A small outrunner motor needs its shaft. Heights are from the motor's mounting face.

Two ball bearings, 2 x 5 x 2.5 mm, sit at 0.2 to 2.7 and 7 to 9.5. The aluminium bell has a 2.00 mm bore from 9.5 to 13.3 and must stay fixed on the shaft. Magnets and propeller are both fastened to the bell, so drive torque doesn't pass through the shaft. The propeller's hub sits on the bell at 13.3 and has a centring recess 2.6 across and 3.0 deep. A DIN 6799 clip, size 1.5 and 0.4 thick, lies under the lower bearing and holds the rotor down.

The rotor pulls up with 2.4 N and turns at up to 13,000 rpm. Below the mounting face there is a 4.6 mm hole, 2 mm deep. We build 30,000 aircraft a year with four motors each, so 120,000 shafts.

Push fit, press fit and clip groove all sit on one 2 mm pin, so accuracy matters more than strength. The 2.4 N pull gives only 1.4 MPa in the groove's 1.5 mm core. I use stainless steel 420, turned from rod, hardened and then ground.

From -1.2 to 9.5 the shaft is 2.00 mm, for the bearings. From 9.5 to 13.3 it is 2.02, which grips the bell's 2.00 bore by 0.02. Above that a 2.5 mm head goes up to 16.0. It stops the shaft as it is pressed in from above, so the groove always lands at the right height, and it centres the hub with 0.1 mm of play and 0.3 left above it.

The groove runs from -0.3 to 0.2, 0.5 wide for the 0.4 clip, right under the lower bearing. Both ends have 0.2 mm chamfers. The lower end stays within the mount's hole.

The model, in FreeCAD:

```python
"""Motor shaft."""

import FreeCAD as App
import Part
from FreeCAD import Vector

BASE_H = 9.5
BELL_TOP = 13.3
ROTOR_BEARING, ROTOR_BEARING_Z = (2, 5, 2.5), (0.2, 7)  # MR52ZZ
SHAFT_Z, SHAFT_SEAT, SHAFT_HEAD, SHAFT_CHAMFER, CLIP = (-1.2, 16), 2.02, 2.5, 0.2, (1.5, 4, 0.4)  # DIN 6799 1.5


def pin(z0, z1, d):
    return Part.makeCylinder(d / 2, z1 - z0, Vector(0, 0, z0))


SHAFT_GROOVE = (ROTOR_BEARING_Z[0] - 0.5, ROTOR_BEARING_Z[0])


def make_motor_shaft():
    """Pressed into the bell up to its head, which so places the clip's groove."""
    shaft = pin(SHAFT_Z[0], BASE_H, ROTOR_BEARING[0]).multiFuse([
        pin(BASE_H, BELL_TOP, SHAFT_SEAT),
        pin(BELL_TOP, SHAFT_Z[1], SHAFT_HEAD),
    ]).removeSplitter()
    ends = [e for e in shaft.Edges if any(abs(e.CenterOfMass.z - z) < 1e-4 for z in SHAFT_Z)]
    shaft = shaft.makeChamfer(SHAFT_CHAMFER, ends)
    groove = pin(*SHAFT_GROOVE, 2 * ROTOR_BEARING[0]).cut(pin(*SHAFT_GROOVE, CLIP[0]))
    return shaft.cut(groove)


result = make_motor_shaft()
Part.show(result)
```
